This is the tail cover of a robotic mower, between and behind its drive wheels. Datum: the ground under the middle of the rear axle; x right, y forward, z up, in mm.

- Hangs from two bosses that end at z 145.65, at x ±177, y −125; 4.2 mm screws from below.
- Continues the shell above, which ends at z 146 with its face at y −157.7 (x 0), −154.6 (x ±120) and −150.3 (x ±160).
- Wheels: radius 110.5 about y 0, z 110.5, from x ±173 outward. Keep 5 clear.
- Tub in front: rear wall at y −128, leaning 1° forward toward its foot; x ±149, upright corners R40.
- Carries a trim plate, 348 wide at their common lower edge, z 68, and 284 at z 135 with R52 corners. Its four bosses end at y −134, at (±60, 124) and (±142, 100) in x, z. At x ±60 its inner face runs from about y −151 (z 114) to −141 (z 76).
- Reversing into a post: 145 N.
- Sun, rain; 60,000 a year.

Two screws at the top can't hold the panel against a push at its foot: 145 N at the lower edge, 78 mm below them, is 11 N m. So the tub has to take the push.

Ribs 1.6 mm thick stand 0.5 mm off it. Two level ones wrap each tub corner, at z 84 and 112, and keep the panel out of the wheel. An upright one at x ±60 reaches forward to the tub and back to the trim plate, so a knock on the trim goes straight through.

The trim sits in a recess whose 3 mm floor lies at y −134, with four 3.4 mm holes and a 104 x 38 window. The arches are cut at radius 120, which leaves 9.5 mm to the wheel.

I mould it in ASA, which keeps its colour in the sun, with 3 mm walls. It leaves the tool along the direction of travel, so recess and ribs need no slides. Only the top ledge with its two screw holes does, from above.

The model, in FreeCAD:

```python
"""Rear panel."""

import math

import FreeCAD as App
import Part
from FreeCAD import Vector

WALL = 3  # of all large mouldings
FILLET, ROOT = WALL / 2, 0.8  # the radius in the corner between two walls, and the radius or bevel at the foot of a boss or rib
SIDES = (1, -1)  # right, left
WHEEL_R = 110.5
AXLE_Z = WHEEL_R
BIG_CLEAR = 4.8
SMALL_CLEAR = 3.4


def slope(degrees):
    return math.tan(math.radians(degrees))


def both(places):
    """Each place, and its twin on the left."""
    return [(side * x, *rest) for x, *rest in places for side in SIDES if x or side > 0]


def symmetric(half):
    """The whole outline from its right half."""
    return [*half, *[(-x, *rest) for x, *rest in reversed(half) if x]]


def oblong(x0, x1, y0, y1, r=0):
    return [(x0, y0, r), (x1, y0, r), (x1, y1, r), (x0, y1, r)]


def outline(corners, grow=0, z=0):
    """A wire through corners (x, y, radius), grown all round by grow."""
    area = sum(a[0] * b[1] - b[0] * a[1] for a, b in zip(corners, [*corners[1:], corners[0]]))
    corners = list(corners if area > 0 else reversed(corners))
    spots, ends, edges = [Vector(c[0], c[1], z) for c in corners], [], []
    for k, corner in enumerate(corners):
        come = (spots[k] - spots[k - 1]).normalize()
        go = (spots[(k + 1) % len(spots)] - spots[k]).normalize()
        turn = math.atan2(come.cross(go).z, come.dot(go))
        out = Vector(come.y + go.y, -come.x - go.x, 0).normalize()
        tip = spots[k] + out * (grow / math.cos(turn / 2))
        r = max(corner[2] + grow * math.copysign(1, turn), 0.5) if len(corner) > 2 and corner[2] else 0
        leg = r * abs(math.tan(turn / 2))
        ends.append((tip - come * leg, tip - out * math.copysign(r / math.cos(turn / 2) - r, turn), tip + go * leg, r))
    for k, (start, middle, end, r) in enumerate(ends):
        edges.append(Part.LineSegment(ends[k - 1][2], start).toShape())
        if r:
            edges.append(Part.Arc(start, middle, end).toShape())
    return Part.Wire(edges)


def prism(corners, z0, z1, draft=0, grow=0):
    """The outline at z0, drawn to z1; it narrows on its way by draft degrees, and widens if they are negative."""
    start = outline(corners, grow, z0)
    if not draft:
        return Part.Face(start).extrude(Vector(0, 0, z1 - z0))
    end = outline(corners, grow - abs(z1 - z0) * slope(draft), z1)
    return Part.makeLoft([start, end], True, True)


def rib(a, b, z0, z1, thick=1.4):
    """A drafted rib from a to b in plan, with its root at z0 and its edge at z1."""
    half = Vector(a[1] - b[1], b[0] - a[0], 0).normalize() * (thick / 2)
    return prism([(p[0] + s * half.x, p[1] + s * half.y) for p, s in ((a, 1), (b, 1), (b, -1), (a, -1))], z1, z0, -0.7)


def along_y(shape):
    """Turns a shape drawn in (x, z, -y) into place."""
    return shape.rotated(Vector(0, 0, 0), Vector(1, 0, 0), 90)


def pair(*shapes):
    """Each shape, and its mirror image on the left."""
    return [copy for shape in shapes for copy in (shape, shape.mirror(Vector(0, 0, 0), Vector(1, 0, 0)))]


def corner_edges(shape, z0=-math.inf, z1=math.inf):
    """The edges between these levels at which two faces meet in an inside corner."""
    found = []
    for edge in shape.Edges:
        faces = shape.ancestorsOfType(edge, Part.Face)
        if len(faces) != 2:
            continue
        middle = edge.valueAt(edge.getParameterByLength(edge.Length / 2))
        if not z0 < middle.z < z1:
            continue
        first, second = [face.normalAt(*face.Surface.parameter(middle)) for face in faces]
        # one normal less the other leads into the material at an inside corner, and out of it at an outside one
        if first.cross(second).Length > 0.2 and shape.isInside(middle + (first - second) * 0.05, 1e-6, False):
            found.append(edge)
    return found


def paces(rails):
    """The mean step along the rails from each station to the next."""
    return [sum((rail[k + 1] - rail[k]).Length for rail in rails) / len(rails) for k in range(len(rails[0]) - 1)]


def stretch(rail, steps):
    """A smooth rail through all its stations."""
    rate = lambda k: (rail[k + 1] - rail[k]) * (1 / steps[k])
    way = lambda k: (rate(k) * steps[k - 1] + rate(k - 1) * steps[k]) * (1 / (steps[k - 1] + steps[k]))
    last = len(steps)
    marks = [sum(steps[:k], 0.0) for k in range(last + 1)]
    curve = Part.BSplineCurve()
    curve.interpolate(Points=rail, Parameters=marks,
                      InitialTangent=rate(0) * 2 - way(1), FinalTangent=rate(last - 1) * 2 - way(last - 1))
    return curve.toShape()


HEM_Z, REAR_SEAM_Z = 68, 146
ARCH_R, ARCH_BAND_R, ARCH_X = 120, 128, 213.5
CREASE_X = 189  # the crease that runs over each wheel arch
CREASE_END_Y = -144.3
TAIL_PLAN = [(160, -150.3), (120, -154.6), (62, -157), (0, -157.7)]
INSET_EDGE = symmetric([(181, 53), (142, 135, 52)])
INSET_SEAT_Y, INSET_SCREWS = -134, both([(60, 124), (142, 100)])
INSET_WALL, SEAT_WINDOW = 2.6, oblong(-52, 52, 78, 116, 8)
SEAT_RIB, SEAT_RIB_PLAY = 1.6, 0.5  # a push on the tail goes through the ribs of the inset's seat into the tub
CORNER_RIBS, CORNER_RIB_X, CORNER_RIB_TIP = [(166, 84), (152, 112)], 105, (136, -112)  # the outer end and height of each, their inner end, and their tip in plan
INSET_RIB = [(INSET_SCREWS[0][0], z) for z in (76, 116)]
PANEL_SCREW = (177, -125)
PANEL_TOP = REAR_SEAM_Z - 0.4


def wheel_way():
    """The room that the arches leave for the wheels."""
    return Part.makeCylinder(ARCH_R, 560, Vector(-280, 0, AXLE_Z), Vector(1, 0, 0))


def tail_body(depth):
    wires = []
    for z, tuck in ((58, 4.6), (104, 1), (150, 0)):
        band_y = -math.sqrt(ARCH_BAND_R ** 2 - (z - AXLE_Z) ** 2) + depth * 0.45
        points = [Vector(x, y + tuck + depth, z) for x, y in symmetric([(CREASE_X - depth * 0.4, CREASE_END_Y), *TAIL_PLAN])]
        side = [(ARCH_X - depth * 0.92, band_y), (ARCH_X + 7 - depth, band_y + 28)]
        corners = [points[-1], *[Vector(-x, y, z) for x, y in side], *[Vector(x, y, z) for x, y in side[::-1]], points[0]]
        curve = Part.BSplineCurve()
        curve.interpolate(points)
        wires.append(Part.Wire([curve.toShape(), *[Part.LineSegment(a, b).toShape() for a, b in zip(corners, corners[1:])]]))
    return Part.makeLoft(wires, True, False, False, 8)


def panel_screw_ways(z0=PANEL_TOP - 4):
    return [Part.makeCylinder(BIG_CLEAR / 2, REAR_SEAM_Z + 40 - z0, Vector(x, y, z0)) for x, y in both([PANEL_SCREW])]


def under_panel_top(drop=0):
    """All that lies under the top of the rear panel, which has the least draft."""
    top = [(y, PANEL_TOP - drop + (y - PANEL_SCREW[1]) * slope(0.6)) for y in (-80, -200)]
    points = [Vector(-280, y, z) for y, z in [(-200, 0), (-80, 0), *top, (-200, 0)]]
    return Part.Face(Part.makePolygon(points)).extrude(Vector(560, 0, 0))


def seat_ribs():
    """The ribs on the right. Two level ones cradle the tub's corner and keep the panel out of the wheel; an upright one passes through the seat and backs the inset."""
    root = INSET_SEAT_Y + WALL / 2
    blade = lambda a, b, y: along_y(rib(a, b, -root, -y, SEAT_RIB))
    level_ones = [blade((CORNER_RIB_X, z), (end, z), CORNER_RIB_TIP[1]).common(
                      prism([(0, root), (end, root), CORNER_RIB_TIP, (0, CORNER_RIB_TIP[1])], z - WALL, z + WALL))
                  for end, z in CORNER_RIBS]
    tub, plate = tub_body(-SEAT_RIB_PLAY), inset_plate(-20, INSET_WALL + SEAT_RIB_PLAY)
    return [*[shape.cut(tub) for shape in (*level_ones, blade(*INSET_RIB, root + 8))], blade(*INSET_RIB, root - 20).cut(plate)]


INSET_RAILS = [[(300, -128, 20), (285, -128, 90), (260, -130, 150), (220, -134, 190), (160, -143, 205), (110, -151, 205), (55, -156, 205), (0, -157, 205)],
               [(192, -139.5, 30), (174.8, -143.8, 68), (161.8, -148, 95), (151.8, -150.6, 115), (134, -153, 131), (108, -155.1, 135.7), (55, -157, 135.7),
                (0, -157.4, 135.7)],
               [(181, -133, 30), (162, -141, 68), (153, -145, 88), (146, -147.8, 101), (133, -150.5, 111.5), (112, -152, 114.5), (55, -153.5, 114.5), (0, -154, 114.5)],
               [(170, -131, 22), (150, -131, 22), (130, -131, 22), (112, -131, 22), (95, -131, 22), (78, -131, 22), (40, -131, 22), (0, -131, 22)]]  # beyond the opening, its edge, the crease, and under the hem


def inset_plate(y0, y1):
    """The inset's faceted face, drawn forward from y0 to y1."""
    rails = [[Vector(x, y + y0, z) for x, y, z in symmetric(half)] for half in INSET_RAILS]
    steps = paces(rails[1:3])
    wires = [Part.Wire([stretch(rail, steps)]) for rail in rails]
    slabs = [Part.makeLoft([a, b], False, True).Faces[0].extrude(Vector(0, y1 - y0, 0)) for a, b in zip(wires, wires[1:])]
    return slabs[0].multiFuse(slabs[1:])


TUB_PLAN = [(-149, -128, 40), (149, -128, 40), (149, 420, 60), (-149, 420, 60)]
RIM_Z = 160
REAR_FLOOR = 74


def tub_body(depth):
    """The tub's outer walls, which the ribs meet."""
    return prism(TUB_PLAN, RIM_Z + 2 * depth - 1, REAR_FLOOR + depth, 1, -depth)


open_middle = prism(symmetric([(0, -146), (150, -141, 10), (168, -117), (230, -117), (230, -60)]), 100, 180)
panel = tail_body(0)
panel = panel.cut(tail_body(WALL).common(under_panel_top(WALL).fuse(open_middle).removeSplitter()))
seat = along_y(prism(INSET_EDGE, -INSET_SEAT_Y - WALL, 170, -1, 2.6)).common(tail_body(WALL / 2))
panel = panel.fuse(seat).removeSplitter()
panel = panel.cut([along_y(prism(INSET_EDGE, -INSET_SEAT_Y, 170, -1)), along_y(prism(SEAT_WINDOW, 120, 140))])
panel = panel.common(under_panel_top())
panel = panel.cut([Part.makeBox(560, 200, HEM_Z, Vector(-280, -200, 0)), wheel_way(), *panel_screw_ways(),
                   *[along_y(Part.makeCylinder(SMALL_CLEAR / 2, 15, Vector(x, z, 125))) for x, z in INSET_SCREWS]])
panel = panel.removeSplitter()
# the upright corners and those on both sides of the inset's recess, then those under the top
panel = panel.makeFillet(FILLET, corner_edges(panel, z0=HEM_Z + 5, z1=PANEL_TOP - WALL - 2))
panel = panel.makeFillet(ROOT, corner_edges(panel, z0=PANEL_TOP - WALL - 2))
panel = panel.multiFuse(pair(*seat_ribs())).removeSplitter()
panel = panel.makeFillet(ROOT, corner_edges(panel, z0=HEM_Z + 5, z1=INSET_RIB[1][1] + 1))

result = panel
Part.show(result)
```
